On our glass lifter a slide moves the pane sideways by 45 mm each way. It runs on two level rods, one above the other; design the rod. We need 300 a year.

From the rod's middle: it is held in two steel plates whose inner faces lie 116 mm to each side. They are 9.5 mm thick and have 25.5 mm holes. The slide rides on two dry plain bushes per rod, of 25.48 mm bore and 25.4 mm long, with their centres 115.6 mm apart.

At full load each rod takes 6.1 kN fore and aft and 1.7 kN downward, shared by its two bushes. Rain and dust reach it. It must come out sideways on site, and at most 10 mm may project past the plates.

The bushes settle the diameter: 25.4 mm runs in them with 0.08 mm of play and is a stock bar size, so the rod is simply sawn to length.

The two loads combine to 6.3 kN. The worst bending comes with the slide about 29 mm off centre, and is about 221 N m. On 1,609 mm³ that is 137 MPa, which C45 carries with a margin above two. Hard chrome gives the dry bushes a smooth, rust-resistant track.

The rod is 250.5 mm long, 0.3 mm short of the plates' outer faces at each end. A disc screwed to each end therefore seats on the plate and keeps the rod in. For this the ends have M8 threads 16 mm deep. With one disc off, the rod slides out through the plates, because it has no shoulder. Both ends have a 1 mm chamfer, because with only 0.08 mm of play a sharp sawn edge would scrape the dry bushes each time the rod is pushed in.

CAD program (CadQuery, mm):

```python
"""Side rod."""

import math
import cadquery as cq

T10 = 9.53
PITCH = {3: 0.5, 4: 0.7, 5: 0.8, 6: 1, 8: 1.25, 10: 1.5, 12: 1.75, 16: 2}
CARRIAGE_HALF = 116
SIDE_ROD = 25.4


def tan(degrees):
    return math.tan(math.radians(degrees))


def tapped(z, d, depth):
    """A blind thread, drilled three pitches deeper."""
    pitch = PITCH[d]
    drill = round(d - pitch + 0.01, 1)
    drilled = depth + 3 * pitch
    return (
        cq.Workplane("XZ")
        .polyline([
            (0, z),
            (d / 2, z),
            (d / 2, z - depth),
            (drill / 2, z - depth),
            (drill / 2, z - drilled),
            (0, z - drilled - drill / 2 / tan(59)),
        ])
        .close()
        .revolve(360, (0, 0, 0), (0, 1, 0))
    )


half = CARRIAGE_HALF + T10 - 0.3
thread = tapped(half, 8, 16)

result = (
    cq.Workplane("XY")
    .circle(SIDE_ROD / 2)
    .extrude(half, both=True)
    .faces("|Z").edges().chamfer(1)  # leads the rod into its dry bushes
    .cut(thread)
    .cut(thread.mirror("XY"))
)
```
